A round electric drive tilts a 25 kg underwater camera hung on its end. One support near the camera must grip the drive's case; an outer support, not part of this job, holds the far end. One a year, in sea water. Origin on the drive's axis: y aft, z up, x along it from the support's middle plane.

- Drive case: 115 mm diameter, smooth. It must be removable and adjustable in angle.
- Base: a level plate with its top at z = −90. Its front edge is at y = 60, and two 9 mm holes at y = 83 and 127 take screws from below.
- A rail, 34 mm high, links both supports. It lies against a flat at y = −70 and is held by an M6 screw at z = −45.
- A sonar stands beside the support: from y = 111 aft, 12 mm to one side of the middle plane.
- Loads: 1.1 kN downward in a lifting jerk, and 100 N·m of drive torque.

The drive lies ahead of the plate that carries it, so the support is a ring with a foot raked back. From the ring's crown the outline slopes straight down to the heel at y = 140, which makes a deep wedge where the overhang bends it. Tipping about the plate's edge, 1.1 kN × 60 mm plus the torque is 166 N·m, or 2.5 kN on the rear M8 screw.

A 5 mm slit below the bore makes the ring a clamp, closed by one M6 screw from the front. The jaw ahead of the slit hangs in front of the base plate, so it is free to move. At 6 kN in the screw and a friction of 0.15, the grip is 0.15 × 2π × 6 × 57.5 = 325 N·m, over three times the drive's peak.

The ring's wall is 12.5 mm and the thickness 15 mm, which clears the sonar by 4.5 mm. Its front is flat for the rail. The whole outline is milled from 6061-T6 plate, and the edge threads are then tapped in a jig.

The part in OpenSCAD (millimetres):

```openscad
/*
Inner tilt collar.

Drawn flat: x here is the brief's y (aft), y its z (up), and z its x, counted from the face at x = -7.5.
So STARBOARD here points forward, and FORE down.
*/

$fn = 192;
eps = 0.01;

PITCH = [[6, 1], [8, 1.25]];
CLEAR_6 = 6.6;
BAR = 20;
ROOF = 1440;  // a height in the vehicle, from the floor
RISER_H = 80;
BRIDGE_Z = ROOF + RISER_H;  // underside of the base plate
BRIDGE_TOP = BRIDGE_Z + BAR;
LEG_BOLT = 22;
TILT_Z = 1630;
TILT_D = 115;
COLLAR_R = 70;
COLLAR_T = 15;
COLLAR_FOOT = [70, 140];
COLLAR_RAKE = 35;
COLLAR_JAW = 28;
COLLAR_SCREW = 76;
COLLAR_SLIT = 5;
TILT_RAIL_H = 34;
TILT_RAIL_DROP = 45;
STARBOARD = [0, -90, 0];
FORE = [90, 0, 0];

drop = TILT_Z - BRIDGE_TOP;
r = COLLAR_R;
toe = COLLAR_FOOT[0];
heel = COLLAR_FOOT[1];
crown = r * tan((90 - COLLAR_RAKE) / 2);
pad = -TILT_RAIL_DROP - TILT_RAIL_H / 2;

function unit(v) = v / norm(v);
function flat(corner) = [corner[0], corner[1]];

// The points of one corner (x, y, radius), between its neighbours.
function rounded(before, corner, after) =
    let (
        point = flat(corner),
        size = corner[2],
        back = unit(flat(before) - point),
        on = unit(flat(after) - point),
        half = acos(back * on) / 2,
        middle = point + unit(back + on) * size / sin(half),
        start = point + back * size / tan(half) - middle,
        from = atan2(start[1], start[0]),
        turn = (cross(back, on) < 0 ? 1 : -1) * (180 - 2 * half),
        steps = ceil($fn * abs(turn) / 360)
    )
    size == 0 ? [point] :
    [for (i = [0 : steps])
        let (a = from + turn * i / steps)
        middle + size * [cos(a), sin(a)]];

// A face through corners (x, y, radius), counterclockwise.
module outline(corners) {
    n = len(corners);
    polygon([for (i = [0 : n - 1])
        each rounded(corners[(i + n - 1) % n], corners[i], corners[(i + 1) % n])]);
}

function core_size(d) = round((d - lookup(d, PITCH)) * 10 + 0.01) / 10;

// A plain hole, down the z axis.
module bore(d, depth) {
    translate([0, 0, -depth])
        cylinder(d = d, h = depth + eps);
}

// A blind tapped hole: the thread, and the core hole with its point below it.
module tap(d, depth) {
    core = core_size(d) / 2;
    bottom = depth + ceil(2 * lookup(d, PITCH));
    rotate_extrude()
        polygon([
            [0, -bottom - 0.6 * core],
            [core, -bottom],
            [core, -depth],
            [d / 2, -depth],
            [d / 2, eps],
            [0, eps]
        ]);
}

module collar() {
    difference() {
        linear_extrude(COLLAR_T)
            difference() {
                outline([
                    [-r, r, r],
                    [-r, pad, 3],
                    [-COLLAR_JAW, pad, 6],
                    [-COLLAR_JAW, -drop, 3],
                    [heel, -drop, 0],
                    [heel, r - (heel - crown) / tan(COLLAR_RAKE), 20],
                    [crown, r, r]
                ]);
                circle(d = TILT_D);
                translate([-COLLAR_SLIT / 2, -2 * r])
                    square([COLLAR_SLIT, 2 * r]);
            }

        translate([-COLLAR_JAW, -COLLAR_SCREW, COLLAR_T / 2])
            rotate(STARBOARD)
                bore(CLEAR_6, COLLAR_JAW);

        for (p = [[COLLAR_SLIT / 2, -COLLAR_SCREW], [-r, -TILT_RAIL_DROP]])
            translate([p[0], p[1], COLLAR_T / 2])
                rotate(STARBOARD)
                    tap(6, 14);

        for (side = [-1, 1])
            translate([(toe + heel) / 2 + side * LEG_BOLT, -drop, COLLAR_T / 2])
                rotate(FORE)
                    tap(8, 17);
    }
}

collar();
```
